- Holds the geared motor of a rail cart's driven axle; 30 a year. Datum: axle centre, distances ahead and up.
- Reducer: flat face with six M12 threads at -58, 58 and 170 ahead by ±58 up, the pattern tilted 6° upward. It weighs 70 kg with its motor and reacts 608 N m, 1,215 at peak.
- A 50 mm shaft passes through at the datum. It sits in the reducer's hollow shaft, which is 70 across, turns with it and ends flush with the flat face. A swivelling bearing 578 from that face carries the shaft's other end, and can be shifted 3 each way. The coupling beyond it, 708 from the face, takes 1.5 of offset. Shaft and reducer go in together, from below.
- Frame around it: deck underside 392 up; cross beam 207 behind, 140 deep under the deck; front plate 305 ahead, from 150 up to the deck.
- Two cables cross its plane 160 and 185 ahead, 205 and 230 up.
- The rail head is 150 below.

The frame offers three edges to hold on to: deck, cross beam and front plate. A single upright plate welded to all three takes the torque in its own plane, where it is stiffest. I use 12 mm S235, laser cut.

Because the shaft comes from below, a slot 76 wide runs up from the lower edge and ends round the axle. The shaft alone would pass a slot of 64 with 7 mm free on each side. But the reducer's hollow shaft is 70 across and turns flush with the face, so the edge of such a slot would cover 3 mm of its rim and rub on it. At 76 the slot clears the hollow shaft by 3 mm a side and leaves 6.9 mm of plate to the nearest bolt hole. The plate reaches 90 below the axle to take in the lower bolts, which leaves 60 above the rail.

At peak torque the farthest of the six bolts takes about 2.2 kN, little for an M12. Their 13.5 holes are drilled to a template after welding, so weld shrinkage can't shift the reducer off the axle. It can still lean the plate, and the reducer with it: 1 mm on 200 mm moves the shaft 2.9 mm at its other bearing, which has only 3 to give, and 3.5 mm at the coupling beyond, which takes only 1.5. So before drilling, the face is checked and straightened until it is square to the axle within 0.2 mm on 200 mm, which puts the shaft 0.7 mm off at that coupling. A window of 170 x 200 above the reducer lets the cables through and a spanner in.

The part in OpenSCAD (millimetres):

```openscad
// Drive bracket. X runs ahead and Y up; the axle's centre, the brief's datum, is at (785, 170). The reducer sits on the +Z face.

$fn = 96;
eps = 0.01;

LENGTH = 2200;
DECK_Z = 570;
DECK_T = 8;
PLATE_T = 10;
AXLE_X = 785;
AXLE_Z = 170;
SEAT_OFF = 90;
SEAT_T = 10;
SHIM_T = 1;  // with SEAT_OFF and SEAT_T, sets the height of the window's lower edge above the axle
ARCH_Z = 320;
CROSS_X = [578, 250];
CROSS_H = 140;
END_X = LENGTH / 2 - PLATE_T;
UNDER_Z = DECK_Z - DECK_T;
SEAT_Z = AXLE_Z + SEAT_OFF + SHIM_T;
SEAT_TOP = SEAT_Z + SEAT_T;
BRACKET_T = 12;
BRACKET_SLOT = 76;  // clears the reducer's hollow shaft, 70 across and turning flush with the face, by 3 a side
REDUCER_TILT = 6;
REDUCER_BOLTS = [for (x = [-58, 58, 170], y = [-58, 58]) [x, y]];
BOLT_D = 13.5;
CORNER_R = 20;
WINDOW = [170, 200];

foot = AXLE_Z - 90;
slot = BRACKET_SLOT / 2;

// Rounds every outer corner of a 2D shape.
module rounded(r) {
    offset(r = r) offset(delta = -r) children();
}

// The two corners at the foot are rounded, the other four are sharp.
module outline() {
    upper = [
        [END_X, ARCH_Z],
        [END_X, UNDER_Z],
        [CROSS_X[0], UNDER_Z],
        [CROSS_X[0], UNDER_Z - CROSS_H]
    ];
    hull() {
        polygon(upper);
        rounded(CORNER_R)
            polygon(concat(upper, [[AXLE_X - 90, foot], [AXLE_X + 205, foot]]));
    }
}

module shaft_slot() {
    translate([AXLE_X, AXLE_Z]) circle(r = slot);
    translate([AXLE_X - slot, foot - eps])
        square([BRACKET_SLOT, AXLE_Z - foot + eps]);
}

module bolt_holes() {
    translate([AXLE_X, AXLE_Z])
        rotate(REDUCER_TILT)
            for (p = REDUCER_BOLTS)
                translate(p) circle(d = BOLT_D);
}

// for a spanner and two cables
module window() {
    translate([AXLE_X + 125 - WINDOW[0] / 2, SEAT_TOP])
        rounded(CORNER_R) square(WINDOW);
}

module bracket() {
    linear_extrude(height = BRACKET_T, center = true)
        difference() {
            outline();
            shaft_slot();
            bolt_holes();
            window();
        }
}

bracket();
```
